- Backing plate between a back exoskeleton's frame and the cushion on the wearer's upper back. The shoulder straps are anchored to it too.
- Datum: x from the spine's middle, z up from the product's base plane.
- Frame: six posts, 9 mm across, for 4.2 mm tapping screws at (±48, 370), (±42, 452) and (±51, 475). Four upright rails at x = ±25 and ±40, z = 362 to 424, stand level with the posts.
- In front: a cloth panel, sewn on, 156 to 160 mm wide, z = 329 to 528; on it a cushion 150 mm wide, z = 339 to 509.
- Behind: two strap ends, 44 mm wide at the foot and 58 mm near the plate's top, each sewn on round its upper two screws.
- Loads: up to 500 N from the cushion, in a stoop; about 80 N from both straps together.
- Outdoors, -20 to 50 °C. 2,000 a year.

The plate must spread 500 N over posts and rails, yet take a needle and give a little at its edges against the back. Polypropylene sheet of 2 mm does both and ignores rain. It must be the impact copolymer: plain homopolymer turns brittle near 0 °C, and could crack along its seams at -20 °C.

It is a plain die-cut blank about 158 mm wide and 158 mm high, nearly as wide as the cloth panel. It therefore backs the full width of the cushion, beyond the outermost posts. The lower corners are rounded to 28 mm, where the edge would otherwise dig in as the wearer bends.

The top ends at z = 487, just 12 mm above the highest screws. That is enough to hold the strap ends; the panel and cushion above it stay soft near the neck.

Six 4.5 mm holes clear the tapping screws. The strap pull reaches the frame at the upper four, and the stitching round them keeps the cloth from tearing at a single hole.

CAD program (OpenSCAD, mm):

```openscad
// Upper stiffener.
//
// The program's x and y are the brief's x and z; its z points forward, from the face that lies on the posts.

$fn = 96;

SIDES = [-1, 1];
M4_CLEAR = 4.5;
PANEL_POST = [48, 370];
ROOT_POSTS = [[51, 475], [42, 452]];
STIFFENER_T = 2;
UPPER_STIFFENER = [[78, 329, 28], [79, 487, 12]];  // it ends just above the straps' screws

function both_halves(half) =
    concat(half, [for (i = [len(half) - 1 : -1 : 0]) [-half[i].x, half[i].y, half[i][2]]]);

POSTS = [for (p = concat([PANEL_POST], ROOT_POSTS), side = SIDES) [side * p.x, p.y]];

function xy(c) = [c.x, c.y];
function unit(v) = v / norm(v);

// The arc of radius r that rounds corner p, between its neighbours a and b, counterclockwise.
function corner_arc(a, p, b, r, steps = $fn / 4) =
    let (
        u = unit(a - p),
        v = unit(b - p),
        half_angle = acos(u * v) / 2,
        centre = p + unit(u + v) * r / sin(half_angle),
        start = p + u * r / tan(half_angle) - centre,
        from = atan2(start.y, start.x),
        sweep = 180 - 2 * half_angle
    )
    [for (i = [0 : steps])
        let (t = from + sweep * i / steps)
        centre + r * [cos(t), sin(t)]];

// A convex polygon whose corners [x, y, radius] are rounded.
module outline(corners) {
    n = len(corners);
    polygon([
        for (i = [0 : n - 1])
            each corner_arc(
                xy(corners[(i + n - 1) % n]),
                xy(corners[i]),
                xy(corners[(i + 1) % n]),
                corners[i][2]
            )
    ]);
}

linear_extrude(STIFFENER_T)
    difference() {
        outline(both_halves(UPPER_STIFFENER));
        for (p = POSTS)
            translate(p) circle(d = M4_CLEAR);
    }
```
